Body of a robot's outdoor camera head. Datum: where pan and tilt axes cross; x rearward, y along the tilt axis, z up, mm.

Below, it sits on a spindle flange: 70 across at z -112, 20 pilot, four M5 on a 52 circle. At y -76 a bearing carrier goes in: 52 spigot, 74 flange, four M4 on a 62 circle. The other bearing and the tilt drive are on a 6 mm plate that closes the side at y 70 to 76; both bearings must line up. The drive fills x -34 to 48, y -18 to 70, z -70 to 37.

An 8 mm pin on the shaft, at y -62, reaches radius 37. At zero tilt it points up and rearward at 45 degrees; tilting the cameras up counts as positive, and swings it rearward and down. It must stop at -33 and +93 degrees of tilt under 14 N m. Camera barrels swing beyond y ±83. Hand and spanner need a way in from the rear, at least 120 x 70, under a cover. IP55, with an M12 x 1.5 membrane breather in the floor at x 58, y 0. 200 a year.

Spindle seat, bearing seat, stops and a closed shell belong in one piece, with no joints between them to leak or shift. At 200 a year, investment casting in A356 gives that shape, and only seats and holes are machined.

The housing is a cup, 152 mm wide and open towards the plate. Most walls are 4 mm. The bearing side is 6 mm, and the floor is 9 mm at the spindle to give M5 enough thread. The crown is round, with a 74 mm radius.

Five inner pillars take the plate's screws. The plate rests on small faced pads, 0.5 mm proud, which leave a gap for sealant, and two 4 mm dowels keep the bearings in line.

Two cast lugs, 14 x 10 mm, meet the pin. At about 32 mm radius, 14 N m is some 430 N. The rear opening is 128 x 76 mm, framed by a pad and a sill for the cover's screws.

The part in build123d (millimetres):

```python
"""Tilt housing."""

import math
from build123d import *

PITCH = {3: 0.5, 4: 0.7, 5: 0.8, 6: 1.0, 8: 1.25}
TAP_DRILL = {3: 2.5, 4: 3.3, 5: 4.2, 6: 5.0, 8: 6.8}
PLATE_T = 6
VENT_D = 12
HEAD_VENT = (58, 0)
NECK_D = 70
NECK_PILOT = 20
NECK_SCREW_R = 26
DOWEL_D = 4
HEAD_Y, HEAD_WALL, HEAD_FLOOR = 76, 4, -112
CROWN_AT, CROWN_R, CHIN_X, CHIN, HEAD_BACK, HEEL_X, HEEL_Z, CAP_X = (-14, -2), 74, -65, 15, 80, 104, -57, 114
SIDE_SCREWS = [(-57, -94), (80, -104), (72, 6), (-14, 64), (-80, -2)]
SIDE_DOWELS, SIDE_PAD = [(28, 49), (-71, -35)], (9, 0.5)  # the side plate sits on faced pads, over a gap for its sealant
DOWEL_DEPTH = 9
BACK_SEATS, BACK_SCREW_Y, BACK_SEAT_D = [(HEAD_BACK, -8), (96, -102)], 56, 13  # of the rear cover's screws
SERVICE_Y, SERVICE_Z, SILL_Z = 64, (-92, -16), -95  # the opening behind the rear cover
CARTRIDGE_D, CARTRIDGE_FLANGE, CARTRIDGE_SCREW_R = 52, (74, 9), 31
TILT_STOPS, STOP_PIN, STOP_ANGLE, STOP_Y = (-33, 93), (8, 30), 45, -62  # the stops lie 3 degrees outside the working range
LOW, HIGH = (Align.CENTER, Align.CENTER, Align.MIN), (Align.CENTER, Align.CENTER, Align.MAX)
FLIP = Rot(180, 0, 0)
sin, cos, tan = (lambda a, f=f: f(math.radians(a)) for f in (math.sin, math.cos, math.tan))


def frame(origin, z, x=None):
    return Plane(origin, x_dir=x, z_dir=z).location


def across_x(x):
    """The plane at x, with coordinates (y, z)."""
    return Plane.YZ.offset(x)


def across_y(y):
    """The plane at y, with coordinates (x, z); it faces -y."""
    return Plane.XZ.offset(-y)


def spots(points, z=0, on=Plane.XY):
    return [on.location * Pos(x, y, z) for x, y in points]


def under(places):
    return [p * FLIP for p in places]


def circle(count, r, start=0):
    return [(r * cos(start + 360 * k / count), r * sin(start + 360 * k / count)) for k in range(count)]


def corners(x, y, at=(0, 0)):
    return [(at[0] + sx * x, at[1] + sy * y) for sx, sy in ((-1, -1), (1, -1), (1, 1), (-1, 1))]


def outline(points, plane=Plane.XY, radius=0):
    """A sketch through corners (u, v) or (u, v, corner radius)."""
    area = sum(a[0] * b[1] - a[1] * b[0] for a, b in zip(points, [*points[1:], points[0]]))
    points = [(*p, radius)[:3] for p in (points if area > 0 else points[::-1])]
    with BuildSketch(plane) as sketch:
        Polygon(*[p[:2] for p in points], align=None)
        for r in sorted({p[2] for p in points} - {0}):
            fillet([v for v in sketch.vertices() if any(p[2] == r and math.dist(p[:2], (v.X, v.Y)) < 1e-5 for p in points)], r)
    return sketch.sketch


def block(xs, ys, zs, radius=0, mode=Mode.ADD):
    extrude(outline([(xs[0], ys[0]), (xs[1], ys[0]), (xs[1], ys[1]), (xs[0], ys[1])], Plane.XY.offset(zs[0]), radius), zs[1] - zs[0], mode=mode)


def pegs(places, d, height):
    with Locations(*places):
        Cylinder(d / 2, height, align=LOW)


def holes(places, d, depth):
    """Holes that go down from each place, against its z."""
    with Locations(*places):
        Cylinder(d / 2, depth, align=HIGH, mode=Mode.SUBTRACT)


def seats(places, d, depth, lead=0.5):
    """Bores with a lead-in chamfer."""
    holes(places, d, depth)
    with Locations(*places):
        Cone(d / 2, d / 2 + lead, lead, align=HIGH, mode=Mode.SUBTRACT)


def tapped(places, size, depth):
    """Blind threads, drilled three pitches deeper."""
    holes(places, size, depth)
    holes(places, TAP_DRILL[size], depth + 3 * PITCH[size])


def sharp_corners(sketch):
    edges = sketch.edges()
    ways = {v: [e.tangent_at(end) for e in edges for end in (0, 1) if (e @ end - Vector(v)).length < 1e-4] for v in sketch.vertices()}
    return [v for v, (a, b) in ways.items() if abs(a.dot(b)) < 0.99]


def dished(sketch, depth, radius, taper=0):
    """A cast pocket, with a fillet round its floor."""
    with BuildPart() as pocket:
        extrude(sketch, depth, taper=taper)
        fillet(pocket.faces().filter_by(GeomType.PLANE).sort_by(Axis((0, 0, 0), sketch.face().normal_at() * depth))[-1].edges(), radius)
    return pocket.part


SIDE_Y = HEAD_Y - PLATE_T
CARTRIDGE_SCREWS = circle(4, CARTRIDGE_SCREW_R, 45)
BACK_SCREWS = [frame((x, s * BACK_SCREW_Y, z), (1, 0, 0)) for x, z in BACK_SEATS for s in (-1, 1)]
STOP_LUGS = [across_y(-SIDE_Y).location * Rot(0, 0, STOP_ANGLE - stop) * Pos(35, s * (STOP_PIN[0] / 2 + 5)) for stop, s in zip(TILT_STOPS, (1, -1))]


def head_section(plane, inset=0):
    """The housing as seen from the side: a round crown, a flat chin, and a heel under the rear cover."""
    def crown(angle):
        return CROWN_AT[0] + CROWN_R * cos(angle), CROWN_AT[1] + CROWN_R * sin(angle)

    nape, crease = crown(50), crown(360 - math.degrees(math.acos((CHIN_X - CROWN_AT[0]) / CROWN_R)))
    with BuildSketch(plane) as section:
        with BuildLine():
            ThreePointArc(nape, crown(135), crease)
            Polyline(crease, (CHIN_X, HEAD_FLOOR + CHIN), (CHIN_X + CHIN, HEAD_FLOOR), (HEEL_X, HEAD_FLOOR), (HEAD_BACK, HEEL_Z),
                     (HEAD_BACK, nape[1] - (HEAD_BACK - nape[0]) / tan(50)), nape)
        make_face()
        if inset:
            offset(amount=-inset)
    return section.sketch


def service_core():
    """The opening through which belt, worm, eccentric and plugs are reached with the head assembled, and the seats of the cover's lower screws."""
    with BuildPart() as core:
        extrude(outline([(s * SERVICE_Y, z) for s in (-1, 1) for z in SERVICE_Z[::s]], across_x(CAP_X), 6), HEAD_BACK - 9 - CAP_X)
        pegs(BACK_SCREWS[2:], BACK_SEAT_D, CAP_X - BACK_SEATS[1][0])
        block((CAP_X, CAP_X + 40), (-SERVICE_Y - 2, SERVICE_Y + 2), (HEAD_FLOOR, 0))
    return core.part


def head_casting(stock=0):
    with BuildSketch() as room:
        add(head_section(Plane.XY, HEAD_WALL))
        with Locations(*SIDE_SCREWS, *SIDE_DOWELS):
            Circle(5.5, mode=Mode.SUBTRACT)
        add(outline([(HEAD_BACK - 7, HEEL_Z + 4), (HEAD_BACK, HEEL_Z + 4), (HEAD_BACK, SIDE_SCREWS[2][1]), (HEAD_BACK - 7, SIDE_SCREWS[2][1])]), mode=Mode.SUBTRACT)  # pad for the rear cover
        add(outline([(HEAD_BACK, HEAD_FLOOR), (HEEL_X, HEAD_FLOOR), (HEEL_X, SILL_Z), (HEAD_BACK, SILL_Z)]), mode=Mode.SUBTRACT)  # sill for its lower screws
        with Locations((HEAD_BACK, 12)):
            Rectangle(14, 12, mode=Mode.SUBTRACT)
        fillet(sharp_corners(room), 1.5)
    with BuildPart() as housing:
        extrude(head_section(across_y(HEAD_Y)), 2 * HEAD_Y)
        add(dished(across_y(HEAD_Y) * room.sketch, HEAD_Y + SIDE_Y, 1), mode=Mode.SUBTRACT)
        extrude(head_section(across_y(HEAD_Y), HEAD_WALL / 2), PLATE_T + SIDE_PAD[1], mode=Mode.SUBTRACT)
        pegs(under(spots(SIDE_SCREWS, on=across_y(SIDE_Y - SIDE_PAD[1]))), SIDE_PAD[0], SIDE_PAD[1] + stock)
        for place in STOP_LUGS:  # lugs for the stop pin
            extrude(outline(corners(7, 5), Plane(place), 1.5), -SIDE_Y - STOP_Y - 6)
        if stock:  # on the seats of the cartridge and the spindle
            pegs([across_y(-HEAD_Y).location], CARTRIDGE_FLANGE[0], stock)
            block((-NECK_D / 2, NECK_D / 2), (-HEAD_Y, HEAD_Y), (HEAD_FLOOR - stock, HEAD_FLOOR))
        block((-30, 30), (-SIDE_Y, 30), (HEAD_FLOOR + 1, HEAD_FLOOR + 9))  # pad for the spindle
        holes([across_y(-HEAD_Y - stock).location], CARTRIDGE_D - 3, PLATE_T + stock)
        add(service_core(), mode=Mode.SUBTRACT)
    return housing.part


floor = Pos(0, 0, HEAD_FLOOR) * FLIP
with BuildPart() as housing:
    add(head_casting())
    seats([floor], NECK_PILOT, 9)
    seats([across_y(-HEAD_Y).location], CARTRIDGE_D, PLATE_T)
    holes([floor * p for p in spots(circle(4, NECK_SCREW_R, 45))], 5, 9)
    holes(spots(CARTRIDGE_SCREWS, on=across_y(-HEAD_Y)), 4, PLATE_T)
    tapped(under(spots(SIDE_SCREWS, on=across_y(SIDE_Y))), 4, 10)
    holes(under(spots(SIDE_DOWELS, on=across_y(SIDE_Y))), DOWEL_D, DOWEL_DEPTH)
    holes(BACK_SCREWS[:2], 4, 7)
    tapped(BACK_SCREWS[2:], 4, 9)
    holes(under(spots([HEAD_VENT], HEAD_FLOOR)), VENT_D, HEAD_WALL)

result = housing.part
```
